A long oval suction cup hangs from one central port. Inside its rubber back, this part carries the load from the ends to that port.

Requirements, with z = 0 on the underside and x along the oval:

- The rubber back around it is 121 x 46 mm with round ends, and must cover its edge.
- The port enters from below. Its 6061-T6 shank is 22.56 mm over a straight knurl, and a 22 mm flange goes through first. A 28 mm head with a 0.8 mm fillet bears on the underside; the shank narrows above z = 6.
- Four locating pins, 4 mm in diameter, enter 3 mm from above at x = ±37.5, y = ±12. Outside air reaches them; vacuum lies below.
- Load: 630 N downward, each half centred 33 mm from the port's axis.
- Mass: 75 g at most.
- It goes through a hot rubber cure and must stay locked in the rubber.
- 3,000 a year, with no money for a press tool.

With no press tool, I laser-cut the outline from 6 mm 5052-H32 sheet, then ream the seat and drill the pin holes. This alloy is softer than the port, so the knurl bites into it, and two aluminium parts expand alike in the cure.

At 117 x 42 mm, 2 mm of rubber covers the edge. The weakest section is beside the 22.5 mm seat, with 19.5 mm of width left. The head supports each half about 8 mm from the axis, so the stress is 315 × 24.4 / (19.5 × 6²/6) = 66 MPa, a third of yield. The plate weighs 64 g.

A lead-in to 24.5 mm on the underside clears the head's fillet. The pin holes are 4.2 mm wide and 3.5 mm deep before the drill point; being blind, they pass no air. Four 6 mm through holes on the centre line let rubber join above and below.

CAD program (CadQuery, mm):

```python
"""Plate. The reinforcing plate, with the seat of the port and four blind holes for the mould's pins."""

from math import radians, tan
import cadquery as cq

LIP_LENGTH = 145
LIP_WIDTH = 70
SPAN = LIP_LENGTH - LIP_WIDTH
PIN_PITCH_X = SPAN
PIN_PITCH_Y = 24
PIN_HOLE_D = 4.2
PIN_HOLE_SINK_D = 4.6
PIN_HOLE_DEPTH = 3.5  # blind, so that no outside air gets under the plate
DRILL_POINT = 118
PLATE_T = 6
PLATE_R = 21
SEAT_D = 22.5  # reamed H7; the port's flange passes through it
SEAT_SINK_D = 24.5  # lead-in on the underside, clear of the fillet at the port's head
LOCK_D = 6  # holes through which the rubber flows and locks
LOCK_PITCH = 20  # a pair about the centre of each end


def point_h(large_d, small_d):
    """Height of a drill's cone between two diameters."""
    return (large_d - small_d) / 2 / tan(radians(DRILL_POINT / 2))


def plate_outline():
    """The plate with the holes through which the rubber runs."""
    lock_points = [(x + dx, 0) for x in (-SPAN / 2, SPAN / 2) for dx in (-LOCK_PITCH / 2, LOCK_PITCH / 2)]
    return (
        cq.Workplane("XY")
        .slot2D(SPAN + 2 * PLATE_R, 2 * PLATE_R)
        .pushPoints(lock_points)
        .circle(LOCK_D / 2)
    )


plate = (
    plate_outline()
    .extrude(PLATE_T)
    .faces("<Z").workplane(origin=(0, 0, 0))
    .cskHole(SEAT_D, SEAT_SINK_D, 90)
    .faces(">Z").workplane(origin=(0, 0, PLATE_T))
    .rarray(PIN_PITCH_X, PIN_PITCH_Y, 2, 2)
    .cskHole(PIN_HOLE_D, PIN_HOLE_SINK_D, 90, depth=PIN_HOLE_DEPTH)
)

drill_point = cq.Solid.makeCone(PIN_HOLE_D / 2, 0, point_h(PIN_HOLE_D, 0), dir=cq.Vector(0, 0, -1))
drill_points = (
    cq.Workplane("XY", origin=(0, 0, PLATE_T - PIN_HOLE_DEPTH))
    .rarray(PIN_PITCH_X, PIN_PITCH_Y, 2, 2)
    .eachpoint(lambda loc: drill_point.moved(loc), useLocalCoordinates=True)
)

result = plate.cut(drill_points)
```
